Keeps a pipette's piston seal in its place. Depths are below the upper face of the dosing cone, on the axis.

- The cone has a cup, 7.8 mm across down to 2 mm deep, narrowing to 7.64 mm at its floor, 9 mm deep. From there a bore of 5.55 mm goes down to 11.8 mm, where an O-ring of 1.5 mm cord rests. The O-ring needs a space 1.6 mm high.
- The piston, 2.92 mm across, slides through. Its thicker stem follows: 4.5 mm across at a shoulder that comes down to 6.5 mm deep, 5.5 mm from 1 mm above that, and 5.6 mm at the cone's face.
- The frame above has a recess, 7.94 mm across and 0.6 mm high, by which the cone is to be centred.
- The rising piston drags the O-ring up with less than 1 N.
- Sample vapour, ethanol, steam at 121 °C.
- 50,000 a year; pressed in by hand.

Three tasks meet here: close the O-ring's space, guide the piston and centre the cone. A stepped sleeve in PVDF does all three and resists the vapours.

Its lower spigot, 5.43 mm across, goes 1.2 mm into the O-ring's bore. The shoulder above lands on the cup's floor, so the space left is 11.8 - 10.2 = 1.6 mm whatever the force of the press. The spigot's bore is 3.16 mm, 0.12 mm clear of the piston all round.

Only a short band near the top holds the sleeve: 7.86 mm in the 7.80 mm cup, over 2 mm. Below it the outside is free, so the sleeve slides in straight before it grips. The band runs on 0.5 mm above the cone and enters the frame's recess with 0.04 mm all round.

The upper bore is 5.9 to 6.1 mm wide to let the stem in. The outside lies in one half of the mould and so has no seam; the gate is on the upper rim. The frame's recess leaves only 0.6 - 0.5 = 0.1 mm above that rim, and the stub of a gate can stand higher and hold the cone off the frame. So the gate sits in a notch, 0.3 mm deep and 1 mm wide, right across the rim, where the stub has 0.3 + 0.1 = 0.4 mm.

The part in build123d (millimetres):

```python
"""Seal sleeve, upright. The cone's upper face, from which the brief counts depths, is at z = -9.5 (NECK_END)."""

from build123d import *

PISTON_D = 2.92
NECK_END = -9.5
STEM_R = 2.75
SEAL_BORE = 5.55
SEAL_FLOOR = -21.3
GLAND_L = 1.6
CUP_R = 3.9
CUP_FLOOR = -18.5
REGISTER_L = 0.6
GATE_W, GATE_DEEP = 1, 0.3  # notch that keeps the gate's stub clear of the frame


def turned(*points, axis=Axis.Z, mode=Mode.ADD):
    """Revolves (radius, height) points into the piece that is being built."""
    with BuildSketch(Plane.XZ if axis == Axis.Z else Plane.XY) as profile:
        Polygon(*points, align=None)
    return revolve(profile.sketch, axis, mode=mode)


bore, spigot, gland, top = PISTON_D / 2 + 0.12, SEAL_BORE / 2 - 0.06, SEAL_FLOOR + GLAND_L, NECK_END + REGISTER_L - 0.1
with BuildPart() as sleeve:
    turned((bore, gland), (spigot, gland), (spigot, CUP_FLOOR), (CUP_R - 0.15, CUP_FLOOR), (CUP_R - 0.05, NECK_END - 2.3), (CUP_R + 0.03, NECK_END - 2),
           (CUP_R + 0.03, top), (STEM_R + 0.3, top), (STEM_R + 0.2, CUP_FLOOR + 1.7), (bore + 0.6, CUP_FLOOR + 1.7), (bore, CUP_FLOOR + 1))
    with Locations((CUP_R, 0, top)):  # the gate's notch, right across the rim
        Box(3, GATE_W, 2 * GATE_DEEP, mode=Mode.SUBTRACT)

result = sleeve.part
```
